- 300,000 a year, supplied loose with a small servo for models that need a long rod stroke, or a pull-pull pair.
- Rod points on both sides of the axis, from 5.5 mm or less out to 11.5 mm or more, in steps of about 2 mm. Rods are 0.8 mm wire with a Z-bend.
- Shaft, from its end downward: serration with 20 teeth, Ø3.6 / Ø3.2, from 0.2 to 2.8 mm; hole Ø1.25 x 3.7 for a 1.5 x 4 screw, head Ø2.7.
- Beneath: housing top at 2.9 mm, and a boss up to 1.85 mm, 3.3 mm from the axis at its nearest. The arms sweep over both.
- 0.059 N m at stall; damp air.

The reach decides the shape. Two opposite arms, 14.1 mm to the tip, have five 0.95 mm holes each, from 4.8 to 12.8 mm in 2 mm steps.

A rod load bends the arm most at the hub, so the arm tapers, from about 5.7 mm wide at the middle to 2.9 mm at the tip. At the outer hole, stall gives 0.059 / 0.0128 = 4.6 N, and 4.6 x 10 = 46 N mm at the hub's edge. There the arm is 5.1 mm wide and 0.8 mm thick, so it sees about 13 MPa. Plain moulded nylon bears that easily, damp or dry.

The hub, 5.5 mm across and 3.0 mm high, clears the boss beside it and lifts the arms above the shaft's end. Its socket is 2.1 mm deep and 0.03 mm under size for a push fit, with 0.9 mm left under the screw's head.

The part in build123d (millimetres):

```python
"""Long horn."""

import math
from build123d import *

DRAFT = 0.6
EDGE, BREAK = 0.2, 0.1
SPLINE_D, SPLINE_ROOT_D, SPLINE_TEETH, SPLINE_PRESS = 3.6, 3.2, 20, 0.03
HORN_HUB_D, HORN_HOLE, ARM_THICK = 5.5, 1.6, 0.8
LOW_HUB = 3
LOW_SOCKET = 2.1
ROD_HOLE, ROD_PITCH, ROD_EDGE = 0.95, 2, 1.3  # passes the Z-bend of a 0.8 push rod
LONG_REACH, LONG_ROOT, LONG_TIP, LONG_TIP_R = 14.1, 5.7, 2.9, 1.3
ON_BASE = (Align.CENTER, Align.CENTER, Align.MIN)
HANGING = (Align.CENTER, Align.CENTER, Align.MAX)


def polar(radius, angle):
    return radius * math.cos(math.radians(angle)), radius * math.sin(math.radians(angle))


def lean(height, draft=DRAFT):
    return height * math.tan(math.radians(draft))


def level(z):
    return Plane.XY.offset(z)


def serrated(crest_d, root_d, teeth):
    with BuildSketch(mode=Mode.PRIVATE) as serration:
        Polygon(*[polar((crest_d, root_d)[k % 2] / 2, k * 180 / teeth) for k in range(2 * teeth)], align=None)
    return serration.sketch


def spline_outline(less=0):
    """The shaft's serration, with both diameters reduced by less for the push fit."""
    return serrated(SPLINE_D - less, SPLINE_ROOT_D - less, SPLINE_TEETH)


def horn(arms, directions, reach, height, socket):
    """A horn as it lies in the kit: the arms on z = 0, the hub's socket upward."""
    radii = [r for k in range(10) if (r := reach - ROD_EDGE - k * ROD_PITCH) > HORN_HUB_D / 2 + ROD_HOLE]
    with BuildPart() as hub:
        Cone(HORN_HUB_D / 2, HORN_HUB_D / 2 - lean(height), height, align=ON_BASE)
        fillet(hub.edges().filter_by(GeomType.CIRCLE), EDGE)
    with BuildPart() as body:
        extrude(arms, ARM_THICK, dir=(0, 0, 1))
        fillet(body.edges().group_by(Axis.Z)[0], EDGE)
        add(hub.part)
        extrude(level(height) * spline_outline(SPLINE_PRESS), -socket, mode=Mode.SUBTRACT)
        with Locations((0, 0, height)):
            Hole(HORN_HOLE / 2)
            Cone(SPLINE_ROOT_D / 2 - BREAK, SPLINE_D / 2 + BREAK / 2, EDGE + BREAK, align=HANGING, mode=Mode.SUBTRACT)
        with Locations(*[polar(r, angle) for r in radii for angle in directions]):
            Hole(ROD_HOLE / 2)
    return body.part


with BuildSketch() as arms:
    side = [(LONG_REACH, LONG_TIP / 2), (0, LONG_ROOT / 2), (-LONG_REACH, LONG_TIP / 2)]
    Polygon(*side, *[(-x, -y) for x, y in side], align=None)
    fillet([v for v in arms.vertices() if abs(v.X) > 1], LONG_TIP_R)
    fillet([v for v in arms.vertices() if abs(v.X) < 1], HORN_HUB_D)

result = horn(arms.sketch, (0, 180), LONG_REACH, LOW_HUB, LOW_SOCKET)
```
